A small glass box for jewellery needs feet, four to a box and 80,000 a year.

Each one goes under a corner of a flat metal floor 0.4 mm thick. Take the centre of its hole, on the floor's underside, as datum. The hole is 2.6 mm across, and the underside is flat for at least 2.7 mm round that centre before it curves up. A mirror is bedded on top of the floor, so nothing may stand above it. The floor is brass and can be heated at this stage.

Hold the underside 8 to 12 mm above the table, and stay within 10 mm across. The full box weighs 960 g and may rest on two feet for a moment. It stands on polished furniture, so no edge may touch the table, and it must not rock. The foot is in view and should look gold.

With two feet carrying 960 g, each takes about 4.7 N, so looks, location and equal height decide the shape. I choose a solid brass C260 ball, 8.5 mm across, which meets the table on a smooth curve.

A 4 mm neck rises from the ball to a flat shoulder 10.2 mm above the table. Its 2 mm radius stays inside the 2.7 mm of flat floor, so the shoulder seats fully. A 0.5 mm fillet joins neck and ball.

On the shoulder stands a spigot 2.5 mm across and 0.4 mm high. It centres the foot in its 2.6 mm hole with 0.1 mm of play for soft solder, and ends flush with the floor's upper face.

At 80,000 a year, cold heading from wire suits it: one blow extrudes the neck and gathers the metal, the second forms ball and spigot. The heading die repeats the height. Four equal feet still rock under a bowed floor, so the floor stands on a flat plate, with all four feet touching, while the mirror's adhesive cures. Tumbling and polish finish the loose foot. Lacquer waits until it is soldered to the floor, as it would keep the solder off and burn in the heat.

The part in CadQuery (millimetres):

```python
"""Foot, standing on the table at z = 0; the brief's datum, on the floor's underside, is at z = FOOT_H."""

import math

import cadquery as cq

STRIP = 0.4
BALL_D = 8.5
NECK_D = 4
NECK_R = 0.5
SPIGOT_D = 2.5  # locates the foot in the floor's hole and ends flush with the floor's upper face
FOOT_H = 10.2

# centre of the neck fillet, tangent to the ball and to the neck
ball_r = BALL_D / 2
fillet_x = NECK_D / 2 + NECK_R
fillet_dz = math.sqrt((ball_r + NECK_R) ** 2 - fillet_x**2)
k = ball_r / (ball_r + NECK_R)

foot = (
    cq.Workplane("XZ")
    .moveTo(0, 0)
    .threePointArc((ball_r, ball_r), (k * fillet_x, ball_r + k * fillet_dz))
    .tangentArcPoint((NECK_D / 2, ball_r + fillet_dz), relative=False)
    .lineTo(NECK_D / 2, FOOT_H)
    .lineTo(0, FOOT_H)
    .close()
    .revolve(360, (0, 0, 0), (0, 1, 0))
)
spigot = cq.Workplane("XY", origin=(0, 0, FOOT_H)).circle(SPIGOT_D / 2).extrude(STRIP)

result = foot.union(spigot)
```
